The two front arms of our toy quadcopter each get a coloured cover on top, to mark the front in flight. That makes 200,000 a year.

Measure s outward along the arm from the craft's centre, and z from the floor. The arm is a rounded black ABS shell. Its half width at z = 60 and its top height are:
- s = 40: 13.5 and 67.2 mm
- s = 48: 11 and 66.5 mm
- s = 56: 9.5 and 66.1 mm
- s = 72: 8.3 and 66 mm
- s = 82: 8 and 66 mm

The body begins inside s = 38, and a motor housing rises from s = 90. The shell's seam at z = 60 must stay clear. Two vertical sockets, 2.2 mm wide, stand on the arm's middle line at s = 47 and s = 79, and end at z = 63. Expect crashes, sun and very little mass to spare.

This piece carries colour and no load, so it should be thin, light and hard to knock off. It is injection moulded in orange ABS, which bonds to the ABS arm with ordinary glue. Plain ABS fades and turns brittle in the sun, so the grade must be UV-stabilised, with a lightfast pigment.

The inside follows the arm with a 0.1 mm gap, and the wall is 1.1 mm. It runs from s = 42 to s = 85, which leaves about 5 mm to the motor housing, and narrows toward both ends. Along the sides, from about s = 48 to s = 81, its lower edge lies flat at z = 62.8. That keeps it off the seam and gives the mould a level parting line there. At the two ends the edge climbs over the arm, to about z = 67 at s = 42 and z = 66 at s = 85, and the parting line must climb with it.

Two 2 mm pegs on the middle line drop into the sockets, 32 mm apart, so the cover can't turn while the glue sets. Eight slanting slots, 6 x 1.5 mm, lie in two rows and let the black arm show through.

The model, in build123d:

```python
"""Arm trim."""

import math
from bisect import bisect
from itertools import accumulate
from build123d import *

SEAM = 60  # height at which the two shells meet
DRAFT = 0.75
ARM_TOP = [(16, 12, 66, 3), (28, 15.5, 68.5, 3), (40, 13.5, 67.2, 3), (48, 11, 66.5, 3.2), (56, 9.5, 66.1, 3.4), (72, 8.3, 66, 3.5), (82, 8, 66, 3.5), (88, 8.1, 66, 3.5), (95, 8.8, 66, 3.5), (102, 9, 65.5, 3.5)]
TRIM_GAP = 0.1
TRIM_T = 1.1
TRIM_Z = 62.8
ARM_TRIM = [(42, 0), (42, 4), (50, 14), (78, 14), (85, 3.5), (85, 0)]
LOUVRES, LOUVRE_PITCH, LOUVRE_W = (56, 4), 5.5, 1.5
ARM_TRIM_PEGS = (47, 79)
TRIM_PEG_D = 2
TRIM_PEG_Z = 63


def tan(degrees):
    return math.tan(math.radians(degrees))


class Boss(BasePartObject):
    """A drafted round from its root to its tip, d across at the tip; subtracted, a cored hole."""

    def __init__(self, d, root, tip, draft=DRAFT, mode=Mode.ADD):
        at, high = Plane((0, 0, root), x_dir=(1, 0, 0), z_dir=(0, 0, tip - root)), abs(tip - root)
        solid = Solid.make_cone(d / 2 + high * tan(draft), d / 2, high, at) if draft else Solid.make_cylinder(d / 2, high, at)
        super().__init__(solid, mode=mode)


def even(rows, count):
    """Rows at even steps, on curves that pass through the given ones without overshooting them."""
    steps = [math.dist(a[:3], b[:3]) for a, b in zip(rows, rows[1:])]
    rates = [[(v - u) / h for u, v in zip(a, b)] for a, b, h in zip(rows, rows[1:], steps)]
    slopes = [rates[0], *([2 * p * q / (p + q) if p * q > 0 else 0 for p, q in zip(a, b)] for a, b in zip(rates, rates[1:])), rates[-1]]
    starts, out = [0, *accumulate(steps)], []
    for i in range(count):
        s = i * starts[-1] / (count - 1)
        k = min(bisect(starts, s), len(steps)) - 1
        t, h = (s - starts[k]) / steps[k], steps[k]
        out.append([(1 + 2 * t) * (1 - t) ** 2 * a + t * (1 - t) ** 2 * h * p + t * t * (3 - 2 * t) * b + t * t * (t - 1) * h * q for a, b, p, q in zip(rows[k], rows[k + 1], slopes[k], slopes[k + 1])])
    return out


def arch(x, y0, y1, high, fullness):
    """Half a superellipse that stands on z = 0 at x, and leans in from there by 3 degrees of draft."""
    y, half, lean = (y0 + y1) / 2, (y1 - y0) / 2, tan(3) * abs(high)
    turns = [k * math.pi / 400 for k in range(401)]
    rise = [math.sin(t) ** (2 / fullness) if 0 < k < 400 else 0 for k, t in enumerate(turns)]
    fine = [Vector(x, y + (half - lean * r) * math.copysign(abs(math.cos(t)) ** (2 / fullness), math.cos(t)), high * r) for t, r in zip(turns, rise)]
    run = [0, *accumulate((b - a).length for a, b in zip(fine, fine[1:]))]
    spots = [(bisect(run, s := run[-1] * k / 12) - 1, s) for k in range(1, 12)]
    points = [fine[0], *(fine[i] + (fine[i + 1] - fine[i]) * ((s - run[i]) / (run[i + 1] - run[i])) for i, s in spots), fine[-1]]
    ways = [Vector(0, -lean, way * high).normalized() * (run[-1] / 12) for way in (1, -1)]
    return Wire([Edge.make_spline(points, ways, parameters=list(range(13)), scale=False), Edge.make_line(fine[-1], fine[0])])


def half_body(rows, inset):
    """A smooth solid on z = 0 along x, through rows (x, y0, y1, height, fullness), its skin moved in by inset."""
    rows = even(rows, 20)
    near = [(rows[max(k - 1, 0)], rows[min(k + 1, len(rows) - 1)]) for k in range(len(rows))]
    moves = [[inset * math.hypot(1, (b[i] - a[i]) / (b[0] - a[0])) for i in (1, 2, 3)] for a, b in near]
    return Solid.make_loft([arch(x, y0 + m[0], y1 - m[1], high - m[2] * math.copysign(1, high), n) for (x, y0, y1, high, n), m in zip(rows, moves)])


def limb(rows, inset):
    """The half of a fuselage or an arm that lies above or below the seam."""
    return half_body([(x, -half, half, z - SEAM, n) for x, half, z, n in rows], inset).moved(Pos(0, 0, SEAM))


with BuildPart() as trim:
    add(limb(ARM_TOP, -TRIM_GAP - TRIM_T))
    with BuildSketch(Plane.XY.offset(TRIM_Z)):
        Polygon(*[(s, -t) for s, t in ARM_TRIM[1:-1]], *ARM_TRIM[-2:0:-1], align=None)
        with Locations(*[Pos(LOUVRES[0] + k * LOUVRE_PITCH, side * 4.2) * Rot(0, 0, side * 130) for k in range(LOUVRES[1]) for side in (-1, 1)]):
            SlotOverall(6, LOUVRE_W, mode=Mode.SUBTRACT)
    extrude(amount=20, mode=Mode.INTERSECT)
    add(limb(ARM_TOP, -TRIM_GAP), mode=Mode.SUBTRACT)
    with Locations(*[(s, 0) for s in ARM_TRIM_PEGS]):
        Boss(TRIM_PEG_D, 66.85, TRIM_PEG_Z, draft=0)

result = trim.part
```
